Under the thin top deck of a mobile robot, three identical cross members hold down a lamp tower and take the lift when the robot is carried. Fifteen are made a year.

- Each fits between frame tubes with inner faces at ±179 mm from its middle, top flush with theirs. Those tubes are 20 mm square.
- M6 bolts come down from above at ±155 mm and must find a thread. The deck lies flat on the rail. Each bolt may pull with about 80 N.
- A 12 mm cable sleeve passes vertically through the middle of one rail.
- On two rails, lifting brackets join one side face at ±87 mm. Together they bring 350 N, acting 27 mm out from that face.
- Bolts are undone for service from above only.

Lifting sets the section. With 175 N at each bracket, 92 mm from the rail's ends, the moment is 16 N·m all along the middle. That is where the 12 mm hole pierces both walls. In a 20 × 20 × 1.2 mm tube about 250 mm³ of section modulus remains there, so the stress is 64 MPa, well under stainless 304's yield of about 205.

The tube is sawn to 358 mm and drilled. A 1.2 mm wall can't hold an M6 thread, so the top wall has 9 mm holes at ±155 mm for rivet nuts. They are countersunk so that the nuts' heads sit flush and the deck lies flat.

Only one rail passes the cable, but all three get the hole. It also vents the tube during welding and leaves a single part to make.

The model, in build123d:

```python
"""Deck rail."""

from build123d import *

UP = (0, 0, 1)
RIGHT = (1, 0, 0)
REAR = (0, 1, 0)
SIDES = (-1, 1)
HALF_W = 200
SKIN = 1
TUBE, TUBE_R = 20, 2
RAIL_WALL = 1.2
RIVET_NUT = {4: (6, 7, 7), 6: (9, 10, 11)}  # by thread: body, small countersunk head, length as set
POST_X = HALF_W - SKIN - TUBE / 2
INNER_X = POST_X - TUBE / 2
MAST_LEAD_HOLE = 12
RAIL_BOLT_X = 155


def at(x, y, z, up=UP, along=None):
    """A place: the piece's z points up, and its x along."""
    return Location(Plane((x, y, z), x_dir=along or (REAR if up[0] else RIGHT), z_dir=up))


def box_section(wall):
    with BuildSketch() as section:
        RectangleRounded(TUBE, TUBE, TUBE_R)
        offset(amount=-wall, mode=Mode.SUBTRACT) if wall < TUBE_R else Rectangle(TUBE - 2 * wall, TUBE - 2 * wall, mode=Mode.SUBTRACT)
    return section.sketch


def rivet_nut_seat(thread, wall):
    """Its countersunk hole, as CounterSinkHole takes it."""
    body, head, _ = RIVET_NUT[thread]
    return body / 2, head / 2, wall + 1, 90


def rail(length, wall, through=(), top=()):
    """A rail along Z about its middle, with (z, d) holes through both walls or the one at +Y."""
    with BuildPart() as part:
        extrude(box_section(wall), length / 2, both=True)
        for holes, depth in ((through, TUBE), (top, wall + 1)):
            for z, d in holes:
                with Locations(at(0, TUBE / 2, z, REAR)):
                    Hole(d / 2, depth)
    return part.part


with BuildPart() as part:
    add(rail(2 * INNER_X, RAIL_WALL, through=[(0, MAST_LEAD_HOLE)]))
    with Locations(*[at(0, TUBE / 2, s * RAIL_BOLT_X, REAR) for s in SIDES]):
        CounterSinkHole(*rivet_nut_seat(6, RAIL_WALL))

result = part.part
```
